This plate is the floor of a quadcopter's hub, and carries the arms, legs and payload; 3,000 are needed a year. From the hub's centre, M3 screws pass at (±23, ±23) for the arm pivots and at (±16, ±86.5) and (±15, ±72) for the leg hinges. M2.5 screws pass at (±47.1, ±68.9) and (±88, 0) for the arm catches, whose 2 mm pegs enter at (±43.5, ±72.5), (88, 8) and (−88, −8), and 2.2 mm screws at x = ±76, y = ±22.7 and ±37.3 for the payload carriers. Two battery wires pass at (−56, ±6) in grommets made for 7 mm holes in 2 mm plate, a 38 × 26 mm controller is taped at (62, 0), and a flat lead leaves over each side edge at y = ±90.5. In flight each arm pivot presses down with 66 N; the payload hangs 22 N below, or 66 N on landing.

The plate must be stiff, light and unable to short the battery wires that cross it. I use 2 mm glass-epoxy laminate, which also suits the grommets. Routing cuts the outline and all openings from flat sheet without a tool of its own.

The outline is 197 × 186 mm and takes in the outer screws. Material comes out where no load path runs: a centre window, four corner windows and one window toward each leg. Front and rear stay whole, because the battery wires and the controller sit there. A shallow notch in each side edge lets the leg drive's lead through.

Inside corners have radii of 1.6 or 2 mm, so a 3 mm cutter can follow them. Screw holes are 3.2 and 2.7 mm. Peg holes are 2.1 mm, close enough to stop the catches from turning on their single screws.

CAD program (build123d, mm):

```python
"""Lower plate."""

import math
from build123d import *

M3_CLEAR = 3.2
M25_CLEAR = 2.7
PLATE_T = 2
HUB_QUARTER = [(94, 19), (98.5, 24), (98.5, 56), (84, 56), (61.5, 76), (58.5, 74), (27.5, 90), (25, 93)]
SIDE_WINDOW = [(40.5, 9), (56.5, 19.5), (65, 13), (63, 6)]
CORNER_WINDOW = [(34, 34), (53.5, 43.5), (43.5, 53.5)]
CENTRE_WINDOW = [(25, 10.5), (10.5, 25)]
HUB_CORNER_R, WINDOW_R = 1.6, 2
LEAD_NOTCH, LEAD_NOTCH_Y = (23, 5), 90.5  # in the lower plate's edge, behind each actuator
ARM_ANGLES = (135, 225, 315, 45)
FOLD_WAYS = (1, -1, 1, -1)  # each arm folds toward the rails
PIVOT = 23
CLIP_R = 82
CLIP_SCREW = 15.4
CLIP_PEG = 20.5
PARK_X = 88
PARK_PEG = 8
PEG_HOLE = 2.1
RAIL_PITCH = 60
HANGER_SCREW = 7.3
HANGER_X = 76
STACK_X, STACK_Y, BRACKET_SCREW = 16, 86.5, (15, 72)
WIRE_GROMMET = (-56, 6)
WIRE_GROMMET_HOLE = 7


def both_sides(half):
    """A closed outline from its half at +y."""
    return [*half, *[(x, -y) for x, y in reversed(half)]]


def four_quarters(quarter):
    half = [*quarter, *[(-x, y) for x, y in reversed(quarter)]]
    return both_sides(half)


def corners(x, y):
    return [(x, y), (-x, y), (-x, -y), (x, -y)]


def pair(x, y):
    return [(x, y), (x, -y)]


def turned(points, angle):
    c, s = math.cos(math.radians(angle)), math.sin(math.radians(angle))
    return [(x * c - y * s, x * s + y * c) for x, y in points]


def outline(points, radius=0):
    """A face through the points, with its corners rounded."""
    if sum(a[0] * b[1] - b[0] * a[1] for a, b in zip(points, [*points[1:], points[0]])) < 0:
        points = points[::-1]
    with BuildSketch() as face:
        Polygon(*points, align=None)
        if radius:
            fillet(face.vertices(), radius)
    return face.sketch


def beside_arm(offset):
    """The place at each arm's clip, so far from the tube on the side away from the fold."""
    return [turned([(CLIP_R, -way * offset)], angle)[0] for angle, way in zip(ARM_ANGLES, FOLD_WAYS)]


def hanger_holes(x):
    return [*corners(x, RAIL_PITCH / 2 - HANGER_SCREW), *corners(x, RAIL_PITCH / 2 + HANGER_SCREW)]


PARK_SCREWS = [(PARK_X, 0), (-PARK_X, 0)]
PARK_PEGS = [(PARK_X, PARK_PEG), (-PARK_X, -PARK_PEG)]


def hub_face(window_angles=(0, 90, 180, 270)):
    with BuildSketch() as face:
        add(outline(four_quarters(HUB_QUARTER), HUB_CORNER_R))
        add(outline(four_quarters(CENTRE_WINDOW), WINDOW_R), mode=Mode.SUBTRACT)
        for angle in window_angles:
            add(outline(turned(both_sides(SIDE_WINDOW), angle), WINDOW_R), mode=Mode.SUBTRACT)
        for angle in range(0, 360, 90):
            add(outline(turned(CORNER_WINDOW, angle), HUB_CORNER_R), mode=Mode.SUBTRACT)
    return face.sketch


with BuildPart() as plate:
    with BuildSketch() as plan:
        add(hub_face((90, 270)))  # front and rear stay whole, for the battery wires and the gear controller
        with Locations(*pair(0, LEAD_NOTCH_Y + LEAD_NOTCH[1] / 2)):
            RectangleRounded(*LEAD_NOTCH, HUB_CORNER_R, mode=Mode.SUBTRACT)
    extrude(plan.sketch, PLATE_T)
    with Locations(*pair(*WIRE_GROMMET)):
        Hole(WIRE_GROMMET_HOLE / 2)
    with Locations(*corners(PIVOT, PIVOT), *corners(STACK_X, STACK_Y), *corners(*BRACKET_SCREW)):
        Hole(M3_CLEAR / 2)
    with Locations(*beside_arm(CLIP_SCREW), *PARK_SCREWS, *hanger_holes(HANGER_X)):
        Hole(M25_CLEAR / 2)
    with Locations(*beside_arm(CLIP_PEG), *PARK_PEGS):
        Hole(PEG_HOLE / 2)

result = plate.part
```
